In a spring-applied motor brake this body holds the coil and springs, and forms part of the motor's outside. From its front face and the shaft's axis: a coil of 52 to 76 mm diameter, 21 mm long, pulls a 92 mm armature back 0.4 mm against six springs of 100 N, 6.5 mm thick and 18 mm long when the brake is on, on a 39 mm circle. In front it meets the brake ring, with M5 screws at (±28.8, ±48.0) mm, 4 mm dowels at 170 and 350° and the armature's 5 mm studs at 45 and 225°, these four on a 112 mm circle. An encoder housing meets it 39 mm behind, on a 70 mm spigot 2 mm long with four M4 screws on a 79 mm circle at the diagonals. A 12 mm shaft passes through, and a cable plug with a 14 x 8 mm foot sits 48 mm above the axis; from it a 1.6 mm sensor lead runs back to a 5 mm hole in the encoder housing, 42 mm above the axis. Water jets reach it; 2,000 a year.

The body is the magnet's iron circuit, so it must be steel. The inner pole, from a 25 mm bore to the coil's 52 mm and less the spring pockets, has 1,400 mm². The outer pole under the armature has 2,100 mm². Pulling 600 N takes about 0.8 T in the inner pole, well short of saturation.

The coil's groove is 22 mm deep. Behind it, over the encoder housing's spigot seat, 14.5 mm of steel is left, 2,370 mm² at the inner pole's edge, so the back doesn't choke the flux. The spring pockets are 17.6 mm deep, which lets the armature come fully home.

A 5.5 mm flange covers the brake ring and takes the screws; behind it the body shrinks to a 100 mm pot. Two ears guide the studs, each with an O-ring seat, and a rib carries the cable hole past the coil.

Sand casting gives flange, ears and rib. Pole face, groove, pockets and spigot seat are milled. Sharp inside corners would invite tears where the thin flange meets the pot, so a 3 mm radius runs round the foot of pot, rib and ears and across the ears' ends, and the upright corners between them have 5 mm. The flange's rim follows the brake ring's outline with its 1.5 mm corners; the thickness doesn't change there. All sides have 1° of draft. A box or ramps behind the flange would carry nothing and add corners, so there are none. The four M5 screw heads and the studs' two M5 nuts come within 1.4 mm of the pot and would land on the 3 mm radii, so their seats are 10 mm spot faces, 0.5 mm deep; 5 mm of flange is left under the heads.

The part in CadQuery (millimetres):

```python
"""Magnet body. Z runs forward along the shaft's axis and Y up; the front face is at Z = -209."""

import cadquery as cq
import math

DRAFT = 1  # degrees, outside of castings
SAND_STOCK = 2
CAST_RADIUS, UPRIGHT_RADIUS = 3, 5  # inside corners behind the flange: at its back and the ears' ends, and along the axis
SPOT_FACE, SPOT_STOCK = 10, 0.5  # seats of screw heads and nuts: diameter, depth
LEAD_IN = 0.5
DIAGONALS = (45, 135, 225, 315)
PITCH = {3: 0.5, 4: 0.7, 5: 0.8, 6: 1, 10: 1.5}  # ISO coarse threads
CLEAR = {3: 3.4, 4: 4.5, 5: 5.5, 6: 6.6}


def polar(radius, angle):
    return radius * math.cos(math.radians(angle)), radius * math.sin(math.radians(angle))


def corners(x, y):
    return [(x, y), (-x, y), (-x, -y), (x, -y)]


ORING_WIDTH = 2
COLLAR_R, LUG_R, LUG_WIDTH, BOX_HALF, BOX_HEIGHT, BOX_BEVEL = 63, 74.3, 19, 31, 65, (9.5, 1.7)
POLE_FACE = -209
BRAKE_SCREWS = corners(*polar(56, 59))
BRAKE_DOWELS = [polar(56, 170), polar(56, 350)]
DOWEL_D = 4
CABLE_UP = 45
MAGNET_CABLE_HOLE = 7
BRAKE_PLUG_UP = 48
BRAKE_PLUG_D = 8
BRAKE_PLUG_SEAT = 4
BRAKE_PLUG_FOOT = 14
MAGNET_R, MAGNET_FLANGE, MAGNET_REAR = 50, -214, -248
STUD_R = 56
STUDS = [polar(STUD_R, 45), polar(STUD_R, 225)]
EAR_R = 6.5
EAR_END = -236
STUD_GUIDE = 5.3
STUD_SEAL_BORE = 7.4
CABLE_RIB_R, CABLE_RIB_UP = 8.5, 45.5
AIR_GAP = 0.4
MAGNET_BORE = 25
COIL_INNER_R, COIL_OUTER_R, COIL_DEPTH, LEAD_SLOT = 26, 38, 22, 5
SPRINGS = [polar(19.5, 60 * k) for k in range(6)]
SPRING_FITTED = 18
SPRING_POCKET = 7
CASE_SPIGOT = 70
CASE_SPIGOT_LENGTH = 2
CASE_SCREWS = [polar(39.5, a) for a in DIAGONALS]


def round_corners(plate, circle_r, radius):
    """Round the upright corners where other shapes leave the plate's circle."""

    def on_circle(edge):
        c = edge.Center()
        return abs(math.hypot(c.x, c.y) - circle_r) < 0.01 and abs(c.y) > 1

    return plate.edges("|Z").filter(on_circle).fillet(radius)


def prism(plate, start, end):
    """The outline of a plate drawn back from one station to another, narrowing by the draft."""
    block = plate.faces(">Z").wires().toPending().extrude(start - end, combine=False, taper=DRAFT)
    return cq.Workplane(obj=block.val()).mirror("XY").translate((0, 0, start))


def collar_plate():
    lug = cq.Workplane("XY").rect(2 * LUG_R, LUG_WIDTH).extrude(-1).edges("|Z").fillet(1)
    side = [(BOX_HALF, 40), (BOX_HALF, BOX_HEIGHT - BOX_BEVEL[1]), (BOX_HALF - BOX_BEVEL[0], BOX_HEIGHT)]
    cable_box = cq.Workplane("XY").polyline(side + [(-x, y) for x, y in side[::-1]]).close().extrude(-1)
    plate = (
        cq.Workplane("XY")
        .circle(COLLAR_R)
        .extrude(-1)
        .union(lug.rotate((0, 0, 0), (0, 0, 1), 45))
        .union(lug.rotate((0, 0, 0), (0, 0, 1), 135))
        .union(cable_box)
    )
    return round_corners(plate, COLLAR_R, 1.5)


def pot_plate():
    """Pot, cable rib and ears in one, with rounded corners between them."""
    ear_width = 2 * EAR_R + 0.6
    plate = (
        cq.Workplane("XY")
        .circle(MAGNET_R + 0.4)
        .extrude(-1)
        .union(cq.Workplane("XY").center(0, CABLE_RIB_UP).circle(CABLE_RIB_R).extrude(-1))
        .union(cq.Workplane("XY").slot2D(2 * STUD_R + ear_width, ear_width, DIAGONALS[0]).extrude(-1))
    )
    return round_corners(plate, MAGNET_R + 0.4, UPRIGHT_RADIUS)


def magnet_body_casting():
    s, flange_back, ear_back, beyond = SAND_STOCK, MAGNET_FLANGE - SPOT_STOCK, EAR_END - SPOT_STOCK, MAGNET_REAR - 2 * SAND_STOCK
    part = prism(collar_plate(), POLE_FACE + s, flange_back).union(prism(pot_plate(), flange_back, MAGNET_REAR - s))
    back = part.faces("|Z").faces(">Z[-2]").val()
    part = part.newObject(back.innerWires()[0].Edges()).fillet(CAST_RADIUS)
    # The ears stop short of the rear face, with a radius between their ends and the pot
    corner = (MAGNET_R + 0.1, ear_back)
    behind = (
        cq.Workplane("XZ")
        .polyline(
            [
                corner,
                (MAGNET_R + 20, ear_back),
                (MAGNET_R + 20, beyond),
                (corner[0] - (ear_back - beyond) * math.tan(math.radians(DRAFT)), beyond),
            ]
        )
        .close()
        .extrude(15, both=True)
        .edges(cq.selectors.NearestToPointSelector((corner[0], 0, corner[1])))
        .fillet(CAST_RADIUS)
    )
    for angle in (45, 225):
        part = part.cut(behind.rotate((0, 0, 0), (0, 0, 1), angle))
    return part


front = cq.Workplane("XY", origin=(0, 0, POLE_FACE))
rear = cq.Workplane("XY", origin=(0, 0, MAGNET_REAR))

# Casting faced at both ends
part = magnet_body_casting().intersect(
    cq.Workplane("XY", origin=(0, 0, MAGNET_REAR)).rect(200, 200).extrude(POLE_FACE - MAGNET_REAR)
)

# Coil groove
part = part.cut(
    cq.Workplane("XY", origin=(0, 0, POLE_FACE)).circle(COIL_OUTER_R).circle(COIL_INNER_R).extrude(-COIL_DEPTH)
)

# Bore and seat of the case's spigot
spigot_seat = MAGNET_REAR + CASE_SPIGOT_LENGTH + 0.5
part = part.cut(
    cq.Workplane("XZ")
    .polyline(
        [
            (0, POLE_FACE),
            (MAGNET_BORE / 2, POLE_FACE),
            (MAGNET_BORE / 2, spigot_seat),
            (CASE_SPIGOT / 2, spigot_seat),
            (CASE_SPIGOT / 2, MAGNET_REAR + LEAD_IN),
            (CASE_SPIGOT / 2 + 0.5, MAGNET_REAR),
            (0, MAGNET_REAR),
        ]
    )
    .close()
    .revolve(360, (0, 0, 0), (0, 1, 0))
)

for seats, station in ((BRAKE_SCREWS, MAGNET_FLANGE), (STUDS, EAR_END)):  # spot faces, cut from behind
    part = part.cut(
        cq.Workplane("XY", origin=(0, 0, MAGNET_REAR))
        .pushPoints(seats)
        .circle(SPOT_FACE / 2)
        .extrude(station - MAGNET_REAR)
    )

# Holes and slots from the front
part = (
    part.copyWorkplane(front)
    .pushPoints(SPRINGS)
    .hole(SPRING_POCKET, SPRING_FITTED - AIR_GAP)
    .pushPoints(BRAKE_SCREWS)
    .hole(CLEAR[5], POLE_FACE - MAGNET_FLANGE)
    .pushPoints(BRAKE_DOWELS)
    .cskHole(DOWEL_D + 0.1, DOWEL_D + 2 * LEAD_IN, 90, POLE_FACE - MAGNET_FLANGE + SPOT_STOCK)
    .pushPoints(STUDS)
    .hole(STUD_GUIDE, POLE_FACE - EAR_END)
    .pushPoints(STUDS)
    .hole(STUD_SEAL_BORE, ORING_WIDTH)
    .pushPoints([(0, BRAKE_PLUG_UP)])
    .slot2D(BRAKE_PLUG_FOOT + 0.1, BRAKE_PLUG_D + 0.1)
    .cutBlind(-BRAKE_PLUG_SEAT)
    .pushPoints([(0, CABLE_UP - 0.5)])
    .hole(MAGNET_CABLE_HOLE, POLE_FACE - MAGNET_REAR)
    .pushPoints([(0, (COIL_OUTER_R - 3 + CABLE_UP) / 2)])
    .slot2D(CABLE_UP - (COIL_OUTER_R - 3) + LEAD_SLOT, LEAD_SLOT, 90)
    .cutBlind(-2 * LEAD_SLOT)
)

# Tapped holes for the case's screws; the tap drill runs on past the thread
size, thread = 4, 8
core_r = (size - PITCH[size]) / 2
drill_depth = thread + 3 * PITCH[size]
tapped = (
    cq.Workplane("XZ")
    .polyline(
        [
            (0, 0),
            (size / 2, 0),
            (size / 2, thread),
            (core_r, thread),
            (core_r, drill_depth),
            (0, drill_depth + core_r / math.tan(math.radians(70))),
        ]
    )
    .close()
    .revolve(360, (0, 0, 0), (0, 1, 0))
)
for x, y in CASE_SCREWS:
    part = part.cut(tapped.translate((x, y, MAGNET_REAR)))

result = part
```
